Design the corner upright of a mobile robot's cabinet frame. All heights are from its lower end.

- Below: an 8 mm steel plate. Above: a 6 mm aluminium plate, its underside at 758 mm. Each plate has one countersunk M8 hole on the upright's axis.
- Rails 40 mm square butt against it, each with an M8 thread in the middle of its end. Three come from one direction, centred at 332, 512 and 674 mm. One comes at right angles to them, centred at 422 mm.
- Sheet brackets and a battery strap are fixed to its faces with M6 screws, at heights that may change with the equipment.
- Load: up to 900 N along its length, up or down, when the robot's arm accelerates at full reach.

Each robot has four, so 240 a year are needed.

Brackets at heights that may change call for slots, not drilled holes. So the upright is a sawn length of 40 x 40 mm aluminium profile with an 8 mm slot in each face, where M6 slot nuts fit at any height clear of the rails' screws. It matches the rails' width, and at 240 a year it needs only a saw, a drill and a tap.

The profile's 6.8 mm core is the tapping size for M8, so both ends are tapped 24 mm deep without drilling. They take the plates' screws on the axis.

Four 9 mm holes run right through, at 332, 512 and 674 mm one way and at 422 mm the other. A long M8 screw passes each and pulls a rail's end against the face. Under its head lies a washer 28 mm wide and 3 mm thick, which bridges the slot; the head alone would dig into the slot's lips. Crossing holes are 90 mm apart, so they never meet. The screws bar the slots that they pass through, so the slot nuts slide in from an end before them, and before the upper plate goes on.

Strength is no issue: 900 N over about 715 mm² at a cross hole is 1.3 MPa. What matters is the length of 758 mm and square ends, since they set the frame's height and squareness.

The model, in CadQuery:

```python
"""Post."""

import cadquery as cq

CLEAR = {2.5: 2.9, 3: 3.4, 4: 4.5, 5: 5.5, 6: 6.6, 8: 9}
DECK_Z = 800
DECK_T = 8
FLOOR_GAP, CHASSIS_T = 20, 8
CHASSIS_Z = FLOOR_GAP + CHASSIS_T
CROWN_T = 6
CROWN_Z = DECK_Z - DECK_T - CROWN_T
BAR, BAR_SLOT, BAR_LIP, BAR_ROOM, BAR_DEPTH, BAR_CORE, BAR_THREAD = 40, 8.2, 4.5, 20, 12.25, 6.8, 24
ARM_PLATE = (260, 210, 20)
SHELF_RAIL_Z, SIDE_RAIL_Z = (360, 540), 450

out = 67  # to the barrel's output end
face = -out - 1  # where the next link seats
SHOULDER_Z = 864
FOOT_H = 54
ARM_PLATE_Z = SHOULDER_Z + face - FOOT_H
TOP_RAIL_Z = ARM_PLATE_Z - ARM_PLATE[2] - BAR / 2


def bar_section():
    """The profile's outline and its four corner voids, as corner points."""
    h, slot, room, floor = BAR / 2, BAR_SLOT / 2, BAR_ROOM / 2, BAR / 2 - BAR_DEPTH
    half = [(slot, h - BAR_LIP), (room, h - BAR_LIP), (room, h - BAR_LIP - 2), (slot, floor)]
    side = [(h, h - 1.5), (h - 1.5, h), (slot, h), *half, *[(-x, y) for x, y in half[::-1]], (-slot, h)]
    void = [(12.5, 12.5), (17.5, 12.5), (17.5, 17.5), (12.5, 17.5)]
    quarters = lambda points: [[(x * c - y * s, x * s + y * c) for x, y in points] for c, s in ((1, 0), (0, 1), (-1, 0), (0, -1))]
    return sum(quarters(side), []), quarters(void)


length = CROWN_Z - CHASSIS_Z
across_x = (*SHELF_RAIL_Z, TOP_RAIL_Z)
across_y = (SIDE_RAIL_Z,)

outline, voids = bar_section()
section = cq.Workplane("XY").polyline(outline).close()
for void in voids:
    section = section.polyline(void).close()
part = section.moveTo(0, 0).circle(BAR_CORE / 2).extrude(length)

for end in ("<Z", ">Z"):
    part = part.faces(end).workplane(origin=(0, 0, 0)).hole(8, BAR_THREAD)

for heights, plane in ((across_x, "YZ"), (across_y, "XZ")):
    drills = (
        cq.Workplane(plane)
        .pushPoints([(0, z - CHASSIS_Z) for z in heights])
        .circle(CLEAR[8] / 2)
        .extrude(BAR / 2, both=True)
    )
    part = part.cut(drills)

result = part
```
